- The wrap-round wall of a cover for a positioner's tilt drive; it must let the 2 kW motor's heat out and keep spatter off.
- Datum: the tilt axis, on the outer face of the upright that carries the drive.
- Drive: up to 192 mm across, centred on the axis; the motor ends 242 mm out.
- The wall is welded between a mounting rim, 1.5 mm thick on the upright, and an end panel whose inner face is 244.5 mm out.
- A cable conduit enters through the upright, within 48 mm of the middle, 164 to 213 mm below the axis. It must be enclosed at the sides.
- Sparks come from above and from the front; hands touch the lower ends.
- 200 a year.

One strip of 1.5 mm DC01, 243 mm wide, wraps the top and both sides and stays open underneath, where air can enter and no sparks fall.

The shape follows the drive: 240 mm wide, with its top 100 mm above the axis. Less the sheet, that leaves 2.5 mm over the 192 mm body. From 165 mm down the ends turn inward, and they stop 226 mm down, below the conduit's window.

Each side has six louvres, 96 mm long and 5 mm high at a 22 mm pitch. Their mouths look down, so falling spatter runs over them. They lie between 22 and 144 mm below the axis, on the straight part of the sides, so that rolling the 96 mm shoulders doesn't reach them.

The louvres are punched in the flat sheared blank, which is then rolled. The two free ends are ground, and the cover is powder-coated after welding.

CAD program (FreeCAD, mm):

```python
"""Far band. x runs along the tilt axis and z up; the upright's outer face is at x = -288, and the drive stands out from it toward -x."""

import math
import FreeCAD as App
import Part
from FreeCAD import Vector


def polar(r, angle, at=(0, 0)):
    return at[0] + r * math.cos(math.radians(angle)), at[1] + r * math.sin(math.radians(angle))


CHEEK_IN = 268
CHEEK_T = 20
CHEEK_OUT = CHEEK_IN + CHEEK_T
SKIN_T = 1.5
FAR_COVER_END = -534
FAR_COVER = [(78, -226, 0), (100, -165, 20), (24, 4, 96), (-24, 4, 96), (-100, -165, 20), (-78, -226, 0)]
LOUVRE, LOUVRE_PITCH = (96, 12, 5), 22
FAR_LOUVRES = [-28 - k * LOUVRE_PITCH for k in range(6)]


def normal(p, q):
    """The angle of the outward normal of the straight from circle p to circle q."""
    return math.atan2(q[1] - p[1], q[0] - p[0]) - math.acos((p[2] - q[2]) / math.dist(p[:2], q[:2]))


def straights(chain):
    """Start, end and normal of each straight of a bent strip whose outside runs anticlockwise round the chain's circles."""
    return [(polar(p[2], a, p), polar(q[2], a, q), a) for p, q in zip(chain, chain[1:]) for a in [math.degrees(normal(p, q))]]


def strip(chain, t, start, end):
    """That strip, t thick, from x = start to end; the chain is in (y, z)."""
    def line(p, q):
        return Part.LineSegment(Vector(start, *p), Vector(start, *q)).toShape()

    lines, sides = straights(chain), []
    for depth in (0, t):
        ends = [(polar(-depth, a, p), polar(-depth, a, q)) for p, q, a in lines]
        side = [line(*ends[0])]
        for k, circle in enumerate(chain[1:-1]):
            middle = lines[k][2] + (lines[k + 1][2] - lines[k][2]) % 360 / 2
            points = (ends[k][1], polar(circle[2] - depth, middle, circle), ends[k + 1][0])
            side.append(Part.Arc(*[Vector(start, *p) for p in points]).toShape())
            side.append(line(*ends[k + 1]))
        sides.append(side)
    first, last = [line(p, polar(-t, a, p)) for p, a in ((lines[0][0], lines[0][2]), (lines[-1][1], lines[-1][2]))]
    outside, inside = sides
    profile = Part.Face(Part.Wire(outside + [last] + inside[::-1] + [first]))
    return profile.extrude(Vector(end - start, 0, 0))


def prism(points, direction):
    return Part.Face(Part.makePolygon(points + points[:1])).extrude(direction)


def louvre(sheet, place, t):
    """The sheet with a punched louvre on its outer face, open toward the place's -y."""
    long, wide, high = LOUVRE
    front = prism([Vector(-long / 2, -wide / 2, 0), Vector(long / 2, -wide / 2, 0),
                   Vector(long / 2 - high, -wide / 2, high), Vector(-long / 2 + high, -wide / 2, high)], Vector(0, wide, 0))
    slope = prism([Vector(-long / 2, -wide / 2, 0), Vector(-long / 2, wide / 2, 0),
                   Vector(-long / 2, -wide / 2, high)], Vector(long, 0, 0))
    hood = front.common(slope)
    inside = place * App.Placement(Vector(0, 0, -t), App.Rotation())
    return sheet.fuse(hood.transformed(place.toMatrix())).cut(hood.transformed(inside.toMatrix()))


FAR_BAND = (FAR_COVER_END + SKIN_T, -CHEEK_OUT - SKIN_T)

part = strip(FAR_COVER, SKIN_T, *FAR_BAND)
for side in (-1, 1):
    turn = App.Rotation(Vector(-side, 0, 0), Vector(0, 0, 1), Vector(0, side, 0), "ZXY")
    for z in FAR_LOUVRES:
        at = Vector(sum(FAR_BAND) / 2, side * (FAR_COVER[1][0] + FAR_COVER[1][2]), z)
        part = louvre(part, App.Placement(at, turn), SKIN_T)

result = part.removeSplitter()
Part.show(result)
```
